Each middle wheel of the rover hangs on a leg that does not steer. A pin draws the leg up against its beam; we fit two per rover and build two rovers a year, so four.

Datum is the joint face between leg and beam, up positive. The leg has an 8 mm hole down to -14 mm, crossed at -7.5 mm by a 2.5 mm hole for a spring pin, which locks the two together. The beam has an 8 mm hole up to +11.5 mm, then a 10.5 mm counterbore that is open above. A shim ring, 8 x 10 mm and nominally 1 mm thick, lies on the counterbore's floor and is picked to bring the cross holes to one height. The fitter must also be able to turn the part from above until they line up.

A groove in the beam stops the leg from turning. Tipping loads from the wheel pull on the joint with up to 810 N. Dry sand and dust.

The joint is a headed pin held by a cross pin, so it needs no thread that could shake loose. I turn it from 303, which cuts well and does not rust.

The shank is 7.99 mm for the 8 mm holes. It runs from +12.5 mm, on top of the shim, to -12.5 mm, which leaves 5 mm of steel below the cross hole's centre. Less the 2.5 mm hole, about 30 mm² remain, and 810 N makes 27 MPa there. The tip is chamfered to find the leg's hole.

The head is 10 mm across, as wide as the shim, and 2.5 mm thick, and it goes into the counterbore with 0.25 mm all round. No spanner reaches its sides in there, so its top has two 2 mm holes, 1 mm deep and 6 mm apart, for a pin key that turns the cross hole into line.

The part in CadQuery (millimetres):

```python
"""Middle pin. z runs up from the wheel's axle; the joint face between leg and beam is at z = 83.5."""

import cadquery as cq

PIVOT_BEARING, SHIM_T = (8, 16, 5, 18, 1.1), 1  # F688: bore, outside, width, flange and its thickness
KING_D, CROSS_PIN_D, CROSS_PIN_Z, MIDDLE_SHOULDER = PIVOT_BEARING[0], 2.5, 76, 95  # spring pins in drilled holes


def turned(profile):
    """Revolves (r, z) points about z."""
    return cq.Workplane("XZ").polyline(profile).close().revolve(360, (0, 0, 0), (0, 1, 0))


def blind(d, depth, at):
    """A drilled hole with its point, going down from at."""
    r = d / 2
    return turned([(0, 0), (r, 0), (r, -depth), (0, -depth - 0.6 * r)]).translate(at)


SHOULDER_Z = MIDDLE_SHOULDER + SHIM_T
TOP = SHOULDER_Z + 2.5
MIDDLE_PIN = [(3.6, 71), (3.995, 71.4), (3.995, SHOULDER_Z), (5, SHOULDER_Z), (5, TOP)]
CLOCKING_HOLES = [(-3, 0), (3, 0)]  # a pin key in these turns the cross hole into line

part = turned([(0, MIDDLE_PIN[0][1]), *MIDDLE_PIN, (0, TOP)])
for spot in CLOCKING_HOLES:
    part = part.cut(blind(2, 1, (*spot, TOP)))
part = part.cut(
    cq.Workplane("YZ", origin=(0, 0, CROSS_PIN_Z)).circle(CROSS_PIN_D / 2).extrude(KING_D, both=True)
)

result = part
```
